Needed: the fixed jaw of a clamp that grips a 12 mm column tube and carries a tambourine.

Everything is measured from the tube's axis. A flat mild steel plate stands 22.5 mm in front of it, and your piece joins the tube's far side to that plate. A screw through the plate drives a loose pressure piece against the tube with up to 1,250 N. The pressure piece is 16.2 mm wide and slides in your piece; it has lips above and below that are 17.4 mm apart. The upper lip is 20.5 mm wide and rests on your top edges; the lower one is 16.2 mm wide, goes down between your sides and reaches under the nut. A nut on the plate, 16.2 mm over its corners and 6.5 mm high, also sits inside.

The tube must seat without side play, and the clamp must slide along it when loose. 10,000 a year.

The jaw has to reach round the tube and pull back on the plate, so I bend it from one strap of 2.5 mm mild steel in a die. It is welded to the plate at its two ends and chromed afterwards.

Behind the tube the strap forms a 90° vee. The tube touches both flanks, so it centres itself and has no side play. The inside radius is 4 mm at each bend, less than the tube's 6 mm, so the tube bears on the flanks and not in the root.

From the vee two parallel legs run to the plate, 16.6 mm apart inside. That gives the pressure piece 0.2 mm on each side and lets the nut in. The strap is 17 mm high, 0.4 mm less than the space between the lips.

At 1,250 N each leg pulls with 625 N over 42.5 mm², or 15 MPa. The vee's flanks also bend, which stresses them more; that is to be tested.

The part in FreeCAD (millimetres):

```python
"""Saddle."""

from math import cos, radians

import FreeCAD as App
import Part
from FreeCAD import Vector

UPPER_D = 12
COLLAR_H = 17
COLLAR_W = 16.6
PLATE_BACK = 22.5  # from the tube's axis
SADDLE_T, SADDLE_R = 2.5, 4  # the strap's thickness, and the inside radius of its bends


def cosd(angle):
    return cos(radians(angle))


def strap(tube_d, offset, end, radius):
    """A block with a 90 degree vee, this far outside the strap's inner face; its legs run along +x."""
    half, apex = COLLAR_W / 2 + offset, -(tube_d / 2 + offset) / cosd(45)
    points = [(end, half), (apex + half, half), (apex, 0), (apex + half, -half), (end, -half)]
    outline = Part.makePolygon([Vector(x, y, -COLLAR_H / 2) for x, y in points + points[:1]])
    block = Part.Face(outline).extrude(Vector(0, 0, COLLAR_H))
    bends = [
        e for e in block.Edges
        if e.BoundBox.ZLength > COLLAR_H / 2 and e.CenterOfMass.x < end - 1
    ]
    return block.makeFillet(radius, bends)


saddle = strap(UPPER_D, SADDLE_T, PLATE_BACK, SADDLE_R + SADDLE_T).cut(
    strap(UPPER_D, 0, PLATE_BACK, SADDLE_R)
)

result = saddle
Part.show(result)
```
